- Two of these stiffen the top of a robot gripper's deck, one near each end. With 400 grippers a year, that makes 800.
- The deck is 6 mm stainless 304 sheet. Datum: the tool axis, on the deck's top face; x runs along the gripper, y across it.
- The beams lie along y, centred at (−320, −30) and (360, −30) mm.
- Room in x: −349 to −262 at the rear, between a cylinder and the valves; 327 to 390 at the front, between a junction box and the deck's edge.
- A fixed jaw, 388 mm wide, hangs under the deck at x = 345. Trays are clamped against it with 990 N, 458 mm below the deck, which tries to twist the deck's end with 453 N m.
- Every kilogram here is taken from the payload.
- Wiped down each shift, above open food.

The jaw's 453 N m acts as twist along the beam, so the section should be closed. A 50 × 50 × 3 mm square tube would carry all of it, with no help from the deck, at 453,000 / (2 × 47² × 3) = 34 MPa. A channel of the same wall, welded on by its web and open at the top, would see about 1,000 MPa.

The 50 mm width fits both gaps: 335 to 385 mm at the front and −345 to −295 mm at the rear. At 286 mm long with its end caps, the beam spans most of the jaw's width and weighs about 1.3 kg. A solid bar would weigh 5.5 kg.

Stainless 304 matches the deck for welding and needs no paint above food. The tube is a stock section with 5 mm outer corners, so the only work is two square saw cuts and the welding of two end caps. With open ends, dirt and water would get into a 44 mm bore, 280 mm long, that no cloth cleans, and could drop out over the food. So each end has a cap of 3 mm stainless 304, 46 × 46 mm, welded tight all round; the two add 0.1 kg to a beam. The caps stand 2 mm inside the tube's outline, which leaves room for their welds, and go on before the beam is welded to the deck, while their lower edges can be reached. The weld to the deck then runs all round the beam, and fills the 2 mm gap under each cap, where dirt would sit. The same beam serves at both ends of the deck.

CAD program (CadQuery, mm):

```python
"""Gripper beam, drawn about its own middle: y runs along it, and the deck's top face lies at z = -25."""

import cadquery as cq

BEAM_SQUARE, BEAM_WALL, BEAM_CORNER, BEAM_HALF = 50, 3, 5, 140
CAP_SHEET, CAP_STEP = 3, 2  # a cap is welded tight on each end of the tube; the step round it takes the weld


def bar(inset, half):
    """A square bar along y, its sides and rounded corners set in from the beam's outside."""
    width = BEAM_SQUARE - 2 * inset
    return cq.Workplane("XY").box(width, 2 * half, width).edges("|Y").fillet(BEAM_CORNER - inset)


result = (
    bar(0, BEAM_HALF)
    .union(bar(CAP_STEP, BEAM_HALF + CAP_SHEET))
    .cut(bar(BEAM_WALL, BEAM_HALF))
)
```
